A 4.4 kg battery pack, 136 x 340 mm underneath and 95 mm high, lies in the sheet-metal pan of an outdoor robot. Something must bed it there, so that it neither rattles nor chafes when the robot hits a rail. The pan's floor is flat. Two hold-down straps cross the pack, with their undersides 97 mm above that floor; their legs stand 69 mm each side of the pack's centreline. The straps are of 5052-H32 aluminium, 25 mm wide and 2.28 mm thick, and the nuts that hold their feet down grip them about 12 mm out from the legs. Rain may reach the pan before it drains, and the air ranges from -20 to 50 °C. Thirty are needed a year.

The straps leave 97 mm for a pack of 95 mm, so the bed has 2 mm. A hard sheet of that thickness would rattle as soon as any part was a little out of size. I use foam 3 mm thick, which the straps squeeze by a third; it then keeps pushing the pack up against them.

It has closed cells, because the pan can get wet. The pad covers the pack's whole footprint, 136 x 340 mm, so the weight alone is only 43 N / 46,000 mm², or about 1 kPa. Its long edges stay 1 mm clear of the strap legs, and its corners have a 6 mm radius.

The squeeze loads the straps far more than the weight does. A firm closed-cell foam can take 100 kPa to squeeze by a third, which is 4.6 kN over this area and would bend the straps' feet. The foam must therefore be a very soft EPDM grade that takes 20 kPa at most: 0.02 N/mm² × 46,000 mm² = 920 N, or 230 N on each of the four legs. In the feet that is 230 N × 12 mm / (25 × 2.28² / 6 mm³) = 127 MPa, and the sheet yields at 160 MPa.

It is laser-cut from sheet with an adhesive back, which keeps it in place while the pack is lowered.

The model, in build123d:

```python
"""Battery pad."""

from build123d import *

BATTERY_SIZE, BATTERY_PAD_T = (136, 340, 95), 3


def outline(corners, plane=Plane.XY, grow=0):
    """A face from corners (x, y) or (x, y, radius), grown all round."""
    with BuildSketch() as sketch:
        Polygon(*[corner[:2] for corner in corners], align=None)
        for x, y, radius in (corner for corner in corners if len(corner) > 2):
            fillet(sketch.vertices().sort_by_distance((x, y, 0))[0], radius)
        if grow:
            offset(amount=grow)
    return plane * sketch.sketch


def rectangle(size, radius=0, at=(0, 0)):
    corners = [(at[0] + sx * size[0] / 2, at[1] + sy * size[1] / 2) for sx, sy in ((1, -1), (1, 1), (-1, 1), (-1, -1))]
    return [(*corner, radius) for corner in corners] if radius else corners


with BuildPart() as pad:
    extrude(outline(rectangle(BATTERY_SIZE[:2], 6)), BATTERY_PAD_T)

result = pad.part
```
